- Supports the thin, soft skins of a delta wing along a fore-and-aft line, and carries one side of a servo mount.
- Datum: y from the nose tip, z from the floor; the rib stands at x 188.
- Front: a frame at y 904 to 907, with a mortise at about z 230.
- It crosses frames at y 1,145 and y 1,310, each 3 thick and slotted from below to mid-height.
- Rear: a wooden spar strip, front face y 1,479.9, with a hole 5 across and 4 deep at z 238.
- Outer skins: the upper is near z 245 throughout. The lower is at about z 216, 204, 223 and 231 at y 904, 1,145, 1,310 and 1,480. They are 0.7 and 0.6 thick.
- Servo mount: a tab 20 long, centred at y 1,366, underside z 241.9. The servo's rod pulls up to 50 N.
- One on each side; four a year.

The rib mainly holds skin to shape, so 2 mm plywood is enough, and laser cutting follows the skin's curve. One flat profile serves both wings.

Its upper edge stops 0.15 mm inside the skin for glue. The lower edge is cut square, but the skin under it rises outboard by up to 0.8 mm per millimetre. The gap there grows to about 0.6 mm at the rib's outboard face and 2.2 mm at its inboard face, so it needs a thick bead of elastic, gap-filling polyurethane. A tab enters the front frame. Slots from above, 3.2 mm wide, take the two crossing frames, and their matching slots make flush joints. At the back the wing is too thin for a large tenon, so a tab 3.8 mm high and 3 mm long enters the strip's round hole. A drilled hole is easier to make there than a square mortise.

Three windows, with 5 mm left along the skins, take out weight between the frames. None is cut behind y 1,290, where the rib gets shallow and the servo mount lies in a 20.2 mm notch under the upper skin.

CAD program (CadQuery, mm):

```python
"""Inner wing rib. x = 0 is the middle of its thickness, which stands 188 from the aircraft's centre line; y and z are the aircraft's."""

import math
import cadquery as cq

UPPER, LOWER = 1, -1
SKIN = {UPPER: 0.7, LOWER: 0.6}
PLY = 3
THIN_PLY = 2
GLUE = 0.1
CHINE_Z, CHINE_T = 240, 3.5
SWEEP, APEX_HALF = 74.25, 12
SPAR_Y = 1492
ROWS = {
    UPPER: [(0, 245, 22, 2, 1), (70, 259, 50, 2, 2), (135, 272, 72, 2, 3), (250, 288, 108, 2, 3), (400, 297, 140, 2.2, 3), (700, 298, 156, 2.8, 3),
            (1050, 299, 152, 3.4, 3), (1200, 292, 136, 3, 3), (1350, 282, 132, 2.8, 3), (1492, 265, 126, 2.5, 3), (1540, 256, 124, 2.5, 3)],
    LOWER: [(0, 238, 30, 2, 0.3), (70, 236, 60, 2, 1), (135, 232, 85, 2, 2), (290, 216, 130, 2, 2), (530, 188, 190, 2, 2), (800, 159, 240, 2.2, 2),
            (1090, 128, 248, 2.8, 2), (1140, 129, 248, 2.8, 3), (1250, 171, 240, 2.8, 5), (1360, 200, 222, 2.8, 7), (1492, 222, 126, 2.5, 7), (1540, 229, 95, 2.4, 7)],
}
EDGE_RUN = 14  # over which the wing swells from its sharp edge
LAND, LAND_RUN = 7, 8  # flat rim by which each shell is bonded on the chine strip, and the run of its blend
FRAME_YS = [191, 246, 556, 720, 843, 1145, 1310, SPAR_Y - PLY]
GEAR_FRAME_Y = 904
INNER_RIB_X = 188
RIM, WINDOW_R, TAB = 5, 4, 8
DOUBLER_W = 9
DOUBLER_Y = FRAME_YS[7] - GLUE - DOUBLER_W
RIB_PEG = 3.8
TRAY_TAB = 20
FIN_TOP = 371
HINGE_GAP = 2
ELEVON_Z = 238
ELEVON_Y = SPAR_Y + HINGE_GAP
PUSHROD = 120

SERVO_LENGTH, SERVO_AXIS = 30, 7  # the long end is toward -y of the output's axis
ELEVON_SERVO_Z = 234.5
MOUNT_Z = 241.9
ELEVON_SERVO_Y = ELEVON_Y - math.sqrt(PUSHROD**2 - (ELEVON_Z - ELEVON_SERVO_Z) ** 2)
MOUNT_Y = ELEVON_SERVO_Y + SERVO_AXIS - SERVO_LENGTH / 2


def faired(rows, y):
    """The row at y, on cubics that pass through the given rows without overshoot."""
    k = min(max(sum(r[0] <= y for r in rows) - 1, 0), len(rows) - 2)
    step = rows[k + 1][0] - rows[k][0]
    t, values = (y - rows[k][0]) / step, []
    for c in range(1, len(rows[0])):
        rates = [(b[c] - a[c]) / (b[0] - a[0]) for a, b in zip(rows, rows[1:])]
        slopes = [rates[0], *(2 * p * q / (p + q) if p * q > 0 else 0 for p, q in zip(rates, rates[1:])), rates[-1]]
        start = (1 + 2 * t) * rows[k][c] + t * step * slopes[k]
        end = (3 - 2 * t) * rows[k + 1][c] + (t - 1) * step * slopes[k + 1]
        values.append((1 - t) ** 2 * start + t * t * end)
    return values


def half_span(y):
    return APEX_HALF + y / math.tan(math.radians(SWEEP))


def swell(x, half, fullness):
    return (1 - min(abs(x) / half, 1) ** fullness) ** 2


def rise(x, edge, run):
    """From 0 at the edge to 1, over about this run."""
    return math.expm1((x * x - edge * edge) / (2 * edge * run)) / math.expm1(-edge / (2 * run))


def contour(side, x, y):
    """Height of the outer surface: the flat rim, the thin wing, and the swell of ridge or belly on it."""
    centre, half, fullness, wing = faired(ROWS[side], y)
    base, edge = CHINE_Z + side * CHINE_T / 2, half_span(y) - LAND
    x, rim = min(abs(x), edge), swell(edge, half, fullness)
    high = wing * rise(x, edge, EDGE_RUN) + (abs(centre - base) - wing) * (swell(x, half, fullness) - rim) / (1 - rim)
    return base + side * high * rise(x, edge, LAND_RUN)


def skin_slope(side, x, y):
    return contour(side, x + 0.5, y) - contour(side, x - 0.5, y)


def skin_z(side, x, y, depth=0):
    return contour(side, x, y) - side * depth * math.hypot(1, skin_slope(side, x, y))


def about(middle, width):
    return middle - width / 2, middle + width / 2


def field(ys, zs):
    """A rectangular block of the rib's thickness."""
    return (
        cq.Workplane("YZ")
        .moveTo(sum(ys) / 2, sum(zs) / 2)
        .rect(ys[1] - ys[0], zs[1] - zs[0])
        .extrude(THIN_PLY / 2, both=True)
    )


def fair_edges(z, u0, u1, step):
    """Lines and arcs along a curve; they are shorter where it bends fast."""
    count, edges = max(math.ceil((u1 - u0) / step), 1), []
    for k in range(count):
        a, p, m, q, b = (cq.Vector(0, u, z(u)) for u in (u0 + (u1 - u0) * (k + t / 4) / count for t in range(5)))
        edge = cq.Edge.makeLine(a, b) if ((a + b) * 0.5 - m).Length < 0.03 else cq.Edge.makeThreePointArc(a, m, b)
        miss = max(edge.distance(cq.Vertex.makeVertex(*v.toTuple())) for v in (p, q))
        wavy = miss > step / 300 and b.y - a.y > step / 3
        edges += [*fair_edges(z, a.y, m.y, step), *fair_edges(z, m.y, b.y, step)] if wavy else [edge]
    return edges


def panel(top, bottom, u0, u1, step=20):
    """The plate between two curves, each a chain of arcs."""
    ends = [cq.Edge.makeLine(cq.Vector(0, u, bottom(u)), cq.Vector(0, u, top(u))) for u in (u0, u1)]
    wire = cq.Wire.assembleEdges(
        [*fair_edges(bottom, u0, u1, step), ends[1], *fair_edges(top, u0, u1, step)[::-1], ends[0]]
    )
    return cq.Workplane("YZ").newObject([wire]).toPending().extrude(THIN_PLY / 2, both=True)


def window(edges, u0, u1):
    top, bottom = edges
    opening = panel(lambda u: top(u) - RIM, lambda u: bottom(u) + RIM, u0, u1, 75)
    return opening.edges("|X and (<Y or >Y)").fillet(WINDOW_R)


def bond_z(side, x, y):
    """Where frames and webs end, a glue line inside the shell."""
    return skin_z(side, x, y, SKIN[side] + 1.5 * GLUE)


def web_edges(x):
    return (lambda y: min(bond_z(UPPER, at, y) for at in about(x, PLY)),
            lambda y: max(bond_z(LOWER, at, y) for at in about(x, PLY)))


def lap_z(x, y):
    """Half way up the body, where a frame and a web are halved or tabbed into each other."""
    return round((skin_z(UPPER, x, y) + skin_z(LOWER, x, y)) / 2)


def tab_height(x, y):
    return min(TAB, round((skin_z(UPPER, x, y) - skin_z(LOWER, x, y)) / 3))


x = INNER_RIB_X
y0 = GEAR_FRAME_Y
y1 = DOUBLER_Y - GLUE
windows = [(913, 1023), (1028, 1140), (1153, 1290)]

# the web from the gear frame to the rear spar's doubler, with its tabs and halvings
result = (
    panel(*web_edges(x), y0 + PLY, y1, step=28)
    .union(field((y0, y0 + PLY), about(lap_z(x, y0), tab_height(x, y0))))
    .union(field((y1, y1 + PLY), about(ELEVON_Z, RIB_PEG)))
)
for y in FRAME_YS:
    if y0 < y < y1:
        result = result.cut(field((y - GLUE, y + PLY + GLUE), (lap_z(x, y), FIN_TOP)))

for limits in windows:
    result = result.cut(window(web_edges(x), *limits))

result = result.cut(field(about(MOUNT_Y, TRAY_TAB + 2 * GLUE), (MOUNT_Z - GLUE, FIN_TOP)))  # for the servo mount
```
